- One of two upright plates of the cross beam that carries a tilting turntable between its bearings. 40 a year.
- Datum: tilt axis, at half width.
- Above: deck underside at +60 mm, ending at ±422 mm from the middle. A round opening of 420 mm in the deck's middle leaves the beam without a top for about 195 mm to either side.
- Ends: vertical plates at ±437. Skirts 15 mm thick stand inside them and reach down to +10.
- A floor plate will close the beam below, at whatever depth suits. There is room down to −200.
- A 13 mm welding lead crosses at 100 right of the middle, 40 above the axis.
- Load on this web: half of 29 kN at mid-span, with bearings 1,100 apart, plus twist when the table is tilted.
- Painted, indoors.

Mid-span bending is 14.5 × 1.1 / 4 = 4 kN m. I make the web 15 mm thick and 210 deep, from the deck down to 150 below the axis. Alone it has 15 × 210² / 6 = 110,000 mm³, so it sees 36 MPa. The depth also gives the beam a large closed section against twist from the deck's opening out to each end, and stays within the room below. At the opening the beam is open on top, and the deck round it has to carry the twist past.

It is a flat plate of S235, laser-cut and welded all round, except where the deck's opening leaves its top edge free. The outline is 874 mm wide below and steps in by 15 at each upper corner, so the skirts pass and the web still reaches the end plates over most of its height.

The lead gets a 16 mm hole, 20 mm below the deck. It lies close to the free top edge and takes about a fifth off the web's section modulus, which leaves 86,000 mm³. Bending there is 7.25 × 0.45 = 3.3 kN m, so the web alone sees 38 MPa, which is still low for S235.

The hole leaves only 1.5 mm round the lead, and square edges could chafe through its insulation. Both are therefore chamfered by 2 mm, which widens the hole to 20 mm at the faces, and smoothed before painting.

CAD program (build123d, mm):

```python
"""Front web, in front view: x from half width, y up from the floor. The tilt axis lies at y = 960."""

from build123d import *

DECK_X = 437
DECK_TOP = 1050
DECK_T = 30
SKIRT_H, SKIRT_T = 80, 15
DECK_LOW, SKIRT_LOW, DECK_IN = DECK_TOP - DECK_T, DECK_TOP - SKIRT_H, DECK_X - SKIRT_T
BEAM_LOW = 810
BEAM_T = 15
LEAD_HOLE_D = 16
LEAD_CHAMFER = 2  # on both edges of the hole, smoothed before painting, to spare the lead's insulation
WEB_HOLE = (100, 1000)

half = [(DECK_X, BEAM_LOW), (DECK_X, SKIRT_LOW), (DECK_IN, SKIRT_LOW), (DECK_IN, DECK_LOW)]
with BuildPart() as web:
    with BuildSketch():
        Polygon(*half, *[(-x, z) for x, z in half[::-1]], align=None)
    extrude(amount=BEAM_T)
    with Locations(WEB_HOLE):
        Hole(LEAD_HOLE_D / 2)
    chamfer(web.edges().filter_by(GeomType.CIRCLE), LEAD_CHAMFER)

result = web.part
```
